This block closes the drive end of a linear axis and holds the fixed bearings of its 16 mm ball screw. Datum: x from the outer face towards the body, y from the centre plane, z from the body's underside.
- Shaft at z = 49. Two bearings 12 x 32 x 10 end at x = 30, clamped by an M36 x 1.5 ring, 12 long, whose outer face is at x = -2; its outer 7 mm is threaded, the rest is a 31.5 mm nose.
- Thrust 4.3 kN peak, both ways; up to 10.5 kN in an emergency stop.
- Body, 60 wide, meets it at x = 35: four M5 at (±19.5, 9) and (±24, 37); two 3 mm dowels stand out 6 mm at (±24, 30). The block must shift 0.2 mm on them until the screw has centred it.
- Motor bracket: pilot 47 x 2, four M5 on a 48 square about the shaft.
- Inner face: buffer, up to 10.5 kN, on two M4 at (±11, 31); strip clamp 49 x 10 x 3 on two M3 at (±19.5, 65.6), at most 1 mm proud over a 0.15 strip.
- Belt guard: M4 in each side at x = 15.5, z = 69.
- 300 a year.

At 300 a year, with bores that must share one axis, the block is milled from 6061 bar. Pilot, ring thread and bearing seat are machined from the same zero, so bracket and screw stay in line.

The 32 H7 seat ends at a shoulder at x = 30, open to 26 mm so that only the outer ring touches. Behind it 5 mm of wall carries thrust towards the body, and 2.85 mm where the clamp pocket cuts in. Even if it were that thin all round, 10,500 / (π × 32 × 2.85) is 37 MPa.

The dowel holes are 3.4 mm, which gives the 0.2 mm of float; the four M5, sunk 7 mm, then hold the block by friction. The clamp's pocket is 2.15 deep: 3 mm of clamp on 0.15 of strip stands 1 mm proud. The top, at z = 79, leaves metal above the motor bracket's upper threads at z = 73. Both sides have pockets up to 7 mm deep, and the top has a sunk field.

The model, in CadQuery:

```python
"""Drive block."""

import cadquery as cq

WIDTH = 60
AXIS_Z = 49
LEAD_IN = 0.5  # chamfer of bores and shaft ends
EDGE_BREAK = 0.3
DOWEL_ROOM = 0.5
PITCH = {3: 0.5, 4: 0.7, 5: 0.8, 6: 1}  # ISO 261 coarse threads
CLEARANCE = {3: 3.4, 4: 4.5, 5: 5.5}  # ISO 273 medium
COUNTERBORE = {4: 8, 5: 9}
BLOCK_L, BLOCK_TOP = 35, 79
END_BOTTOM, END_CORNER_R = 0.5, 1
PILOT_D, PILOT_H = 47, 2  # centres a motor bracket
MOTOR_SQUARE, MOTOR_THREAD_L = 48, 8  # four M5 for that bracket
POCKET_X, POCKET_L = 21, 22
SIDE_POCKETS = [(2.5, 21.5, 6, 2.5), (26, 46, 2, 1.75), (42, 46, 7, 1.75)]  # bottom, top, depth, corner radius
SIDE_HOLE_X, SIDE_HOLE_Z, SIDE_HOLE_L = 15.5, 69, 8  # M4 for a belt guard
FIELD_L, FIELD_W, FIELD_R, FIELD_DEPTH = 24, 44, 6, 0.5  # sunk field on top of the block
BLOCK_SINK = 7
BLOCK_PASSAGE_D, BLOCK_RELIEF_D, BLOCK_RELIEF_L = 18, 26, 1
END_DOWEL_L = 12
END_DOWEL_Y = 24
END_DOWEL_Z = 30
END_DOWEL_HOLE_D = 3.4  # each end has play on its dowels, so that the ball screw centres it before it is tightened
PORTS = [(19.5, 9), (24, 37)]  # M5 threads in the body's end (y, z)
FIXED_D, FIXED_W = 32, 10  # angular contact bearings 7201, a matched pair in O arrangement
FIXED_X = 10
SHOULDER_X = FIXED_X + 2 * FIXED_W
RING_D = 36
RING_PITCH = 1.5
RING_TAP_L, RING_CORE_L = 9, 11.5  # its thread in the block, from the pilot's face
STRIP_T = 0.15
CLAMP_T = 3
CLAMP_PROUD = 1
CLAMP_Z = 65.6
CLAMP_SCREW_Y = 19.5
CLAMP_THREAD_L = 10
CLAMP_SEAT_W, CLAMP_SEAT_H, CLAMP_SEAT_Z, CLAMP_SEAT_R = 49.6, 11.2, 65.2, 4  # pocket in each inner face
CLAMP_SEAT_L = CLAMP_T - CLAMP_PROUD + STRIP_T  # in the drive block the clamp squeezes the strip's tab on to this floor
BUFFER_SCREW_Y = 11
BUFFER_SCREW_Z = 31
BUFFER_THREAD_L = 8.5
SIDES = (-1, 1)
PORT_SPOTS = [(s * y, z) for y, z in PORTS for s in SIDES]
END_DOWEL_SPOTS = [(s * END_DOWEL_Y, END_DOWEL_Z) for s in SIDES]
MOTOR_SPOTS = [(s * MOTOR_SQUARE / 2, AXIS_Z + t * MOTOR_SQUARE / 2) for t in SIDES for s in SIDES]
CLAMP_SPOTS = [(s * CLAMP_SCREW_Y, CLAMP_Z) for s in SIDES]
BUFFER_SPOTS = [(s * BUFFER_SCREW_Y, BUFFER_SCREW_Z) for s in SIDES]
DRIVE = -1
FAR = 1


def on_end(body, x, facing, spots):
    """Places (y, z) on the cross face at x."""
    plane = cq.Plane(origin=(x, 0, 0), xDir=(0, facing, 0), normal=(facing, 0, 0))
    return body.copyWorkplane(cq.Workplane(plane)).pushPoints([(facing * y, z) for y, z in spots])


def core_depth(d, thread_l):
    """How deep a blind tapped hole is drilled."""
    return thread_l + 3 * PITCH[d]


def tapped_hole(places, d, thread_l):
    return places.cboreHole(d - PITCH[d], d, thread_l, core_depth(d, thread_l))


def inner_face(body, x, facing, pocket_l):
    """Dowel holes, threads for the buffer, and the pocket of the strip's clamp, in the face that meets the profile."""
    body = on_end(body, x, facing, END_DOWEL_SPOTS).cskHole(
        END_DOWEL_HOLE_D, END_DOWEL_HOLE_D + 2 * EDGE_BREAK, 90, END_DOWEL_L / 2 + DOWEL_ROOM
    )
    body = tapped_hole(on_end(body, x, facing, BUFFER_SPOTS), 4, BUFFER_THREAD_L)
    pocket = (
        cq.Workplane("YZ", origin=(x, 0, CLAMP_SEAT_Z))
        .rect(CLAMP_SEAT_W, CLAMP_SEAT_H)
        .extrude(pocket_l, both=True)
        .edges("|X")
        .fillet(CLAMP_SEAT_R)
    )
    return body.cut(pocket)


block = (
    cq.Workplane("YZ", origin=(0, 0, (END_BOTTOM + BLOCK_TOP) / 2))
    .rect(WIDTH, BLOCK_TOP - END_BOTTOM)
    .extrude(BLOCK_L)
    .edges("|X")
    .fillet(END_CORNER_R)
)
pilot = (
    cq.Workplane("YZ", origin=(0, 0, AXIS_Z))
    .circle(PILOT_D / 2)
    .extrude(-PILOT_H)
    .faces("<X")
    .edges()
    .chamfer(EDGE_BREAK)
)
block = block.union(pilot)

# ring thread, bearing seat and passage for the screw
for d, depth in [
    (RING_D, RING_TAP_L),
    (RING_D - RING_PITCH, RING_CORE_L),
    (BLOCK_RELIEF_D, PILOT_H + SHOULDER_X + BLOCK_RELIEF_L),
    (BLOCK_PASSAGE_D, PILOT_H + BLOCK_L),
]:
    block = on_end(block, -PILOT_H, DRIVE, [(0, AXIS_Z)]).hole(d, depth)
block = on_end(block, RING_CORE_L - PILOT_H, DRIVE, [(0, AXIS_Z)]).cskHole(
    FIXED_D, FIXED_D + 2 * LEAD_IN, 90, SHOULDER_X + PILOT_H - RING_CORE_L
)  # H7

# the upper counterbores also notch the pilot's rim
block = on_end(block, -PILOT_H, DRIVE, PORT_SPOTS).cboreHole(CLEARANCE[5], COUNTERBORE[5], PILOT_H + BLOCK_SINK)
block = tapped_hole(on_end(block, 0, DRIVE, MOTOR_SPOTS), 5, MOTOR_THREAD_L)
block = inner_face(block, BLOCK_L, FAR, CLAMP_SEAT_L)
block = tapped_hole(on_end(block, BLOCK_L - CLAMP_SEAT_L, FAR, CLAMP_SPOTS), 3, CLAMP_THREAD_L)

for side in SIDES:  # the back mirrors the front
    for bottom, top, depth, radius in SIDE_POCKETS:
        pocket = (
            cq.Workplane("XZ", origin=(POCKET_X, side * WIDTH / 2, (bottom + top) / 2))
            .rect(POCKET_L, top - bottom)
            .extrude(side * depth)
            .edges("|Y")
            .fillet(radius)
        )
        block = block.cut(pocket)
    side_plane = cq.Plane(origin=(SIDE_HOLE_X, side * WIDTH / 2, SIDE_HOLE_Z), xDir=(1, 0, 0), normal=(0, side, 0))
    block = tapped_hole(block.copyWorkplane(cq.Workplane(side_plane)).pushPoints([(0, 0)]), 4, SIDE_HOLE_L)

field = (
    cq.Workplane("XY", origin=(BLOCK_L / 2, 0, BLOCK_TOP))
    .rect(FIELD_L, FIELD_W)
    .extrude(-FIELD_DEPTH)
    .edges("|Z")
    .fillet(FIELD_R)
)
result = block.cut(field)
```
